A soccer robot's chest shell ends in a narrow flat top under the helmet. A light-coloured collar should finish it and show from the front as a clear line at the neck. Datum: the middle of the flat top's rear edge.

- Flat top: 82 mm wide and 7.5 mm deep, painted nylon, with rounded front corners; in front of it the chest slopes down and forward
- The collar should stand out at least 10 mm over that slope, but not past the chest's foremost point, 25.5 mm ahead of the datum
- The helmet turns 4.5 mm above the flat top
- Another plate begins 0.5 mm behind the datum
- The shoulders turn 44 mm to either side of the middle
- It carries nothing, but gets brushed and knocked in falls
- Ten a year

Seen from the front, only an edge is wanted, so a flat sheet is enough. A laser would melt and brown that edge, and drive poisonous fumes out of ABS, so I mill the outline from 1.5 mm white ABS sheet: the colour goes right through, so a scratch doesn't show, and there is no painting. That thickness leaves 3 mm under the turning helmet.

The collar is 78 mm wide, 5 mm clear of each shoulder, and about 23 mm deep. It overhangs the flat top by some 15 mm and still ends behind the chest's foremost point, so in a fall onto the front the chest lands before it. The front edge is slightly bowed, and its corners have an 8 mm radius so that they don't catch.

It is bonded along the whole flat top, roughly 550 mm². Screws would need bosses in a strip only 7.5 mm deep, and their heads would show.

The part in OpenSCAD (millimetres):

```openscad
// Collar. The datum, the middle of the flat top's rear edge, is at (0, -17.5, 0); the front is toward -y, and the bonded underside is at z = 0.

$fn = 96;

FRAME_Y = [-17.0, 60.0];
CHEST_BACK = FRAME_Y[0] - 0.5;
PAD_T = 1.5;

function unit(v) = v / norm(v);

// The arc of the given radius that rounds the corner at, between its neighbours before and after.
function corner_arc(before, at, after, radius) =
    let (
        back = unit(before - at),
        on = unit(after - at),
        half = acos(back * on) / 2,
        inward = unit(back + on),
        centre = at + inward * radius / sin(half),
        middle = atan2(-inward[1], -inward[0]),
        turn = 180 - 2 * half,
        steps = $fn / 4
    )
    [for (i = [0 : steps])
        let (a = middle + turn * (i / steps - 0.5))
        centre + radius * [cos(a), sin(a)]];

// A face through counterclockwise corners [x, y, radius].
module profile(corners) {
    n = len(corners);
    points = [for (c = corners) [c[0], c[1]]];
    polygon([
        for (k = [0 : n - 1])
            each corner_arc(points[(k + n - 1) % n], points[k], points[(k + 1) % n], corners[k][2])
    ]);
}

linear_extrude(PAD_T)
    profile([
        [-39, CHEST_BACK, 1],
        [-39, -37, 8],
        [0, -41, 150],
        [39, -37, 8],
        [39, CHEST_BACK, 1]
    ]);
```
